A camera head must pan through a full turn but then stop, before it tears the flat cable wound inside it. This part makes the stop between a turning hub and the fixed shell below. Heights count from the floor of a round pit, 28 mm across, in that shell. A fixed post of 17.5 mm stands in the middle, with a flange over the pit from 2.4 mm up. The floor has a curved slot between radii of 10.6 and 14 mm, 46° long and 3 mm deep, open below. The hub carries one tab, 14° wide, between radii of 12 and 13.5 mm, whose lower end is at 0.5 mm. The motor stalls at 0.034 N m. It's damp in there, nobody will grease it, and 60 are needed a year.

One fixed tooth can't give a full turn: tab and tooth each take up some angle. With both 14° wide, the tab would travel only 332°. So the tooth has to move, and it rides on a loose ring.

The tooth reaches down into the shell's slot, where it can swing 46 − 14 = 32°. The tab meets it, pushes it to the slot's end and stops there. Altogether that makes 364°, just past the full turn.

The ring is 2 mm thick, with an 18 mm bore that runs freely on the post. Its outside of 23.2 mm passes 0.4 mm inside the tab. Only the tooth stands out, to 13.5 mm radius. It overlaps the tab by 1.5 mm in height and dips 2.5 mm into the slot, short of the shell's underside.

The stalled motor presses with 0.034 / 0.0128 = 2.7 N, which suits PA12. Printed from nylon powder, it slides dry and needs no mould.

The model, in FreeCAD:

```python
"""Pan stop ring. The hub's tab pushes its tooth to either end of the shell's slot, so that the pan stops just past a full turn.
The pit's floor, from which the brief counts heights, is at z = -49.5."""

import FreeCAD as App
import Part
from FreeCAD import Vector

WELL_BOTTOM = -52.5
PIT_Z = -49.5
DRUM_R = 13.5
STOP_RING_R = (9, 11.6)
STOP_RING_T = 2
STOP_TOOTH = 14


def post(d, z0, z1):
    """A cylinder along z."""
    return Part.makeCylinder(d / 2, z1 - z0, Vector(0, 0, z0))


def sector(radii, start, end, z0, z1):
    """A piece of a ring between two angles."""
    inner, outer = radii
    shape = Part.makeCylinder(outer, z1 - z0, Vector(0, 0, z0), Vector(0, 0, 1), end - start)
    shape.rotate(Vector(0, 0, 0), Vector(0, 0, 1), start)
    return shape.cut(post(2 * inner, z0, z1))


STOP_RING_TOP = PIT_Z + STOP_RING_T

stop = post(2 * STOP_RING_R[1], PIT_Z, STOP_RING_TOP)
stop = stop.cut(post(2 * STOP_RING_R[0], PIT_Z, STOP_RING_TOP))
tooth = sector((STOP_RING_R[1] - 0.6, DRUM_R), 90 - STOP_TOOTH / 2, 90 + STOP_TOOTH / 2, WELL_BOTTOM + 0.5, STOP_RING_TOP)
stop = stop.fuse(tooth).removeSplitter()

result = stop
Part.show(result)
```
